- Stiffens a robot's 8 mm steel floor plate across its width, where two pivots push it up.
- Datum: middle of the plate's top face; x across, y forward.
- Pivot blocks: rear faces at y = 135, from x = ±180 to ±240, 46 high. Each pushes up with 1.4 kN at about x = ±250, y = 165.
- The weight comes down through two lengthwise ribs, 4 thick, with inner faces at x = ±116. Each has an opening from y = −46 to 46, 92 high and open at the bottom; the ribs are lowered on afterwards.
- Wheel motors fill y = −30 to 30 and shift about 2 mm.
- The battery's foot starts at y = 51.
- Dry indoor use, 200 a year.

The pivots push up outside the ribs that bring the weight down, so the plate bends across: 1.4 kN × (250 − 118) mm = 185 N m. A strip on edge takes that best. At 6 x 60 mm it would see 51 MPa between the ribs even without the plate's help.

There is room for it only between motors and battery. It runs from y = 40 to 46, 10 mm from the motors and 5 mm from the battery's foot, and bears on the front edge of each rib's opening, where it is welded. Its lower edge is welded to the plate, wings included: the pivots' push reaches it only through that weld.

Just outside the ribs it bends 45° forward. The wings end about 8 mm short of the pivot blocks, so the stiffness reaches the load and the blocks can still be lifted off. The wings are loaded most at their roots, about 180 mm from the push as measured along them: 1.4 kN × 180 mm = 252 N m, or 70 MPa without the plate's help. S235 yields at 235 MPa.

It is S235, laser-cut and bent twice with a 10 mm inner radius. One bent strip saves the two joints that separate wings would need at the most loaded place.

CAD program (CadQuery, mm):

```python
"""Cross rib. Carries the two pivot blocks' moment across the chassis, behind the battery; its wings reach forward to them."""

import math
import cadquery as cq

RIB_WINDOW = 92
CROSS_RIB_H, CROSS_RIB_T, CROSS_RIB_KNEE, CROSS_RIB_WING = 60, 6, 128, 83
BRACKET_R = 10

CROSS_RIB_Y = RIB_WINDOW / 2 - CROSS_RIB_T
TIP_X, TIP_Y = CROSS_RIB_KNEE + CROSS_RIB_WING, CROSS_RIB_Y + CROSS_RIB_WING
END = CROSS_RIB_T * math.sqrt(0.5)  # the wings run at 45 degrees
INNER_KNEE = CROSS_RIB_KNEE - CROSS_RIB_T * math.tan(math.radians(22.5))

rib = (
    cq.Workplane("XY")
    .polyline([
        # outer face
        (-TIP_X, TIP_Y),
        (-CROSS_RIB_KNEE, CROSS_RIB_Y),
        (CROSS_RIB_KNEE, CROSS_RIB_Y),
        (TIP_X, TIP_Y),
        # inner face
        (TIP_X - END, TIP_Y + END),
        (INNER_KNEE, CROSS_RIB_Y + CROSS_RIB_T),
        (-INNER_KNEE, CROSS_RIB_Y + CROSS_RIB_T),
        (-TIP_X + END, TIP_Y + END),
    ])
    .close()
    .extrude(CROSS_RIB_H)
)

# bends: inner corners, then outer ones
rib = rib.edges("|Z").edges(">>Y[1]").fillet(BRACKET_R)
rib = rib.edges("|Z").edges("<Y").fillet(BRACKET_R + CROSS_RIB_T)

result = rib
```
